Tools for handling parcels bolt to this plate, which a guided air cylinder pushes and pulls. From the centre of its back, two guide rods stand 62 mm to either side on 24 mm spigots 3 mm long, each held by an M12 bolt with a head 22 mm wide and 6 mm high. A piston rod with a 19 mm end meets the centre, held by an M10 hexagon bolt, and must be free to find its own line. Tools use four M10 screws on 130 x 50 mm and two 5 mm pins 80 mm apart; no bolt head may stand above their face. End knocks put 8.3 kN through the centre, and the side load is 245 N. Build 4,000 a year, for dry indoor use.

Knocks bend the plate between its centre and the tool screws. Half of 8.3 kN at 65 mm gives 270 N m. Leaving out all metal within the 27 mm centre counterbore, a 70 x 16 mm section has a modulus of 43 x 16² / 6 = 1,835 mm³, so stress is 147 MPa. S235 carries that, and bends a third as far as aluminium would.

The 16 mm also has to house the joints. At each guide rod a 6.5 mm counterbore and a 3 mm seat leave 6.5 mm to clamp. At the centre, 9 and 2 mm leave 5 mm.

The guide seats are 24 mm H7 and set the rods' pitch, so all three rod seats are milled in one set-up. The centre recess is 19.4 mm, loose on purpose. One pin hole is a slot, which forgives pitch errors in the tool.

Bright flat bar needs little milling. It is nickel plated, with the guide seats kept bare.

The part in CadQuery (millimetres):

```python
"""End plate. The back lies on z = 0 and the tool face on top; x runs across the guide rods."""

from math import radians, tan
import cadquery as cq

EDGE = 0.5  # lead-in at bore mouths and broken edges
DRILL_POINT = 140
GUIDE_PITCH = 124
M10 = 10
DOWEL_D, DOWEL_DEPTH, DOWEL_PITCH, DOWEL_SLOT_L = 5, 8, 80, 6  # H7, for ISO 2338 pins
PLATE_W = 158
PLATE_H = 70
PLATE_T = 16
TOOL_PITCH_Y, TOOL_PITCH_Z = 130, 50  # M10
GUIDE_CBORE_D, GUIDE_CBORE_DEPTH, GUIDE_HOLE_D = 23.5, 6.5, 13.5
CENTRE_CBORE_D, CENTRE_CBORE_DEPTH, CENTRE_HOLE_D = 27, 9, 11
GUIDE_PILOT_D, GUIDE_PILOT_DEPTH = 24, 3  # H7, kept free of plating; these seats set the guide rods' pitch
ROD_PILOT_D, ROD_PILOT_DEPTH = 19.4, 2  # lets the piston rod find its own line
GUIDE_YS = (-GUIDE_PITCH / 2, GUIDE_PITCH / 2)
TOOL_HOLES = [(side * TOOL_PITCH_Y / 2, up * TOOL_PITCH_Z / 2) for side in (-1, 1) for up in (-1, 1)]


def half_section(points):
    """The closed outline (radius, z) of a round piece."""
    return cq.Workplane("XZ").polyline(points).close()


def point_length(d):
    return d / 2 / tan(radians(DRILL_POINT / 2))


def drilling(drill_d, depth, mouth_d):
    """The room of a drilled hole that goes down from z = 0, with its countersink."""
    mouth = [(mouth_d / 2, 0), (drill_d / 2, (drill_d - mouth_d) / 2)]
    points = [(0, 0), *mouth, (drill_d / 2, -depth), (0, -depth - point_length(drill_d))]
    return half_section(points).revolve(360, (0, 0, 0), (0, 1, 0))


def dowel_pair():
    """The room of a locating hole (at -x) and a locating slot (at +x) that go down from z = 0."""
    hole = drilling(DOWEL_D, DOWEL_DEPTH, mouth_d=DOWEL_D + EDGE)
    return (
        cq.Workplane("XY")
        .center(DOWEL_PITCH / 2, 0)
        .slot2D(DOWEL_SLOT_L, DOWEL_D)
        .extrude(-DOWEL_DEPTH)
        .union(hole.translate((-DOWEL_PITCH / 2, 0, 0)))
    )


guides = [(y, 0) for y in GUIDE_YS]
plate = (
    cq.Workplane("XY")
    .box(PLATE_W, PLATE_H, PLATE_T, centered=(True, True, False))
    .edges("|Z")
    .chamfer(EDGE)
)
plate = (
    plate.copyWorkplane(cq.Workplane("XY", origin=(0, 0, PLATE_T)))
    .pushPoints(guides)
    .cboreHole(GUIDE_HOLE_D, GUIDE_CBORE_D, GUIDE_CBORE_DEPTH)
    .pushPoints([(0, 0)])
    .cboreHole(CENTRE_HOLE_D, CENTRE_CBORE_D, CENTRE_CBORE_DEPTH)
    .pushPoints(TOOL_HOLES)
    .hole(M10)
)
plate = (
    plate.cut(cq.Workplane("XY").pushPoints(guides).circle(GUIDE_PILOT_D / 2).extrude(GUIDE_PILOT_DEPTH))
    .cut(cq.Workplane("XY").circle(ROD_PILOT_D / 2).extrude(ROD_PILOT_DEPTH))
    .faces("<Z or >Z")
    .edges()
    .chamfer(EDGE)
)
plate = plate.cut(dowel_pair().rotate((0, 0, 0), (0, 0, 1), 180).translate((0, 0, PLATE_T)))

result = plate
```
